When a CNC rotary table locks, an air piston squeezes four of these discs, which can't turn, against brake discs that turn with the spindle and rub between 100 and 120 mm diameter. Each must pass up to 58 N m to the housing (230 N m over eight rubbing faces, at most two of them here) while its rubbing ring shifts up to 0.8 mm along the axis, then spring back flat to leave 0.1 mm on either side in the 0.6 mm between two brake discs. It is held on four M5 studs on a 132 mm circle, between spacers 9 mm across (the last disc under nuts), inside a dry 144 mm bore, and four return springs 8 mm thick pass through it on a 130 mm circle, midway between the studs; 4,800 a year.

The disc has to be stiff against turning and soft along the axis. A slot 2 mm wide runs behind each stud, over 74 degrees of a 122 mm circle. The rubbing ring then joins the rim only midway between the studs, and hangs on straps 9.5 mm wide and about 40 mm long from stud to joint. They bend easily through their thickness but hardly at all in the disc's plane, where each stud takes 58/(4 × 0.066) = 220 N.

The thickness is what the gaps leave: 0.6 − 2 × 0.1 = 0.4 mm. At 143 mm across, the disc clears its bore by 0.5 mm all round. Holes of 8.6 mm let the springs through with 0.3 mm to spare.

Spring steel returns flat after each clamping. The disc is laser-cut from strip that is already hardened, so no heat treatment warps it, and brushed until its edges are round, because a burr could bridge a 0.1 mm gap.

The part in CadQuery (millimetres):

```python
"""Fixed disc."""

from math import cos, radians, sin
import cadquery as cq

CLEAR = {3: 3.4, 4: 4.5, 5: 5.5, 6: 6.6}


def circle(d, angles):
    return [(d / 2 * cos(radians(a)), d / 2 * sin(radians(a))) for a in angles]


def spaced(n, first=0):
    return [first + 360 * k / n for k in range(n)]


DISC_T = 0.4
ROTOR_D = 120
STATOR_D = 143
STATOR_BORE = 100
STATOR_CIRCLE = 132
STUDS = 4
STRAP_ANGLE = 72
STRAP_SLOT = 2
SPRING_D = 8
SPRING_CIRCLE = 130
STATOR_BOLTS, SPRING_PLACES = circle(STATOR_CIRCLE, spaced(STUDS)), circle(SPRING_CIRCLE, spaced(STUDS, 180 / STUDS))


def flat_ring(d, hole, thickness, *hole_groups):
    ring = cq.Workplane("XY").circle(d / 2).circle(hole / 2)
    for places, size in hole_groups:
        ring = ring.pushPoints(places).circle(size / 2)
    return ring.extrude(thickness)


def arc_slots(d, angles, sweep_angle, width):
    """Draws like slots along a circle."""
    slots = cq.Workplane("XY")
    for a in angles:
        along = (a - sweep_angle / 2, a, a + sweep_angle / 2)
        inner_start, inner_mid, inner_end = circle(d - width, along)
        outer_start, outer_mid, outer_end = circle(d + width, along)
        slots = (
            slots.moveTo(*inner_start)
            .threePointArc(inner_mid, inner_end)
            .tangentArcPoint(outer_end, relative=False)
            .threePointArc(outer_mid, outer_start)
            .tangentArcPoint(inner_start, relative=False)
            .close()
        )
    return slots


disc = flat_ring(STATOR_D, STATOR_BORE, DISC_T, (STATOR_BOLTS, CLEAR[5]), (SPRING_PLACES, SPRING_D + 0.6))
disc = disc.cut(arc_slots(ROTOR_D + STRAP_SLOT, spaced(STUDS), STRAP_ANGLE, STRAP_SLOT).extrude(DISC_T))

result = disc
```
